- Guides one floating contact bridge of a tap changer and holds the shield disc that its spring pushes against.
- All heights count outward from the stud line, along the part's own axis.
- Carrier: brass block with its face at 13.25 mm and an M6 thread.
- Bridge: copper, 6 thick, lying from 14 to 20, with a 10.5 hole. It must slide and tilt freely.
- Disc: a boss with its face at 33 and an M6 thread 11.5 deep.
- Spring: 16 inside, around the part, between bridge and disc.
- Loads: 280 N of spring force pulls disc and carrier apart. The bridge drags sideways with up to 470 / 6 = 78 N.
- It must be possible to tighten it into the carrier without marking the surface the bridge slides on.
- Works in oil at 110 °C; 1,800 a year.

The pillar is a tension rod and a slide in one, turned from brass C360. The middle is 10 mm in diameter, 0.25 mm clear all round in the bridge's hole, so the bridge can tilt onto its seats. It is 33 − 13.25 = 19.75 mm long between shoulders. That length sets the height of the disc, and so how far the spring is squeezed.

Each end is M6 and 9 mm long. A relief 4.6 mm in diameter and 2 mm long behind each shoulder lets the shoulder seat fully. The relief is the weakest section. Tension gives 280 / 16.6 = 17 MPa. The bridge's drag, at most 8.75 mm above the inner end of the relief, gives 78 × 8.75 / 9.6 = 71 MPa even without help from the shoulder. Together that is 88 MPa, which brass bears.

A 3 mm cross hole takes a tommy bar for tightening. It starts 4.75 mm beyond the bridge, so the sliding surface stays whole.

The part in FreeCAD (millimetres):

```python
"""Contact pillar. z = 0 is the shoulder on the carrier's face, 13.25 out from the stud line, and z points outward; only DISC_Z counts from the stud line."""

import math
import FreeCAD as App
import Part
from FreeCAD import Vector

CARRIER_H = 26.5
PILLAR_D, PILLAR_THREAD, TOMMY_D, TOMMY_Z = 10, 9, 3, 13
DISC_Z = 40
DISC_BOSS_H = 7
PILLAR_L = DISC_Z - DISC_BOSS_H - CARRIER_H / 2


def turned(outline):
    """A solid about Z from its half section, as (diameter, z)."""
    points = [Vector(d / 2, 0, z) for d, z in outline]
    face = Part.Face(Part.makePolygon(points + points[:1]))
    return face.revolve(Vector(0, 0, 0), Vector(0, 0, 1), 360)


def m6_end(root, length):
    """Outline of an M6 end from its shoulder to its tip, with relief and chamfer."""
    way = math.copysign(1, length)
    return [(4.6, root), (4.6, root + 2 * way), (6, root + 2 * way), (6, root + length - 0.7 * way), (4.6, root + length)]


pillar = turned([(0, -PILLAR_THREAD), *m6_end(0, -PILLAR_THREAD)[::-1], (PILLAR_D, 0), (PILLAR_D, PILLAR_L),
                 *m6_end(PILLAR_L, PILLAR_THREAD), (0, PILLAR_L + PILLAR_THREAD)])
# for a tommy bar
pillar = pillar.cut(Part.makeCylinder(TOMMY_D / 2, 2 * PILLAR_D, Vector(0, -PILLAR_D, TOMMY_Z), Vector(0, 1, 0)))

result = pillar
Part.show(result)
```
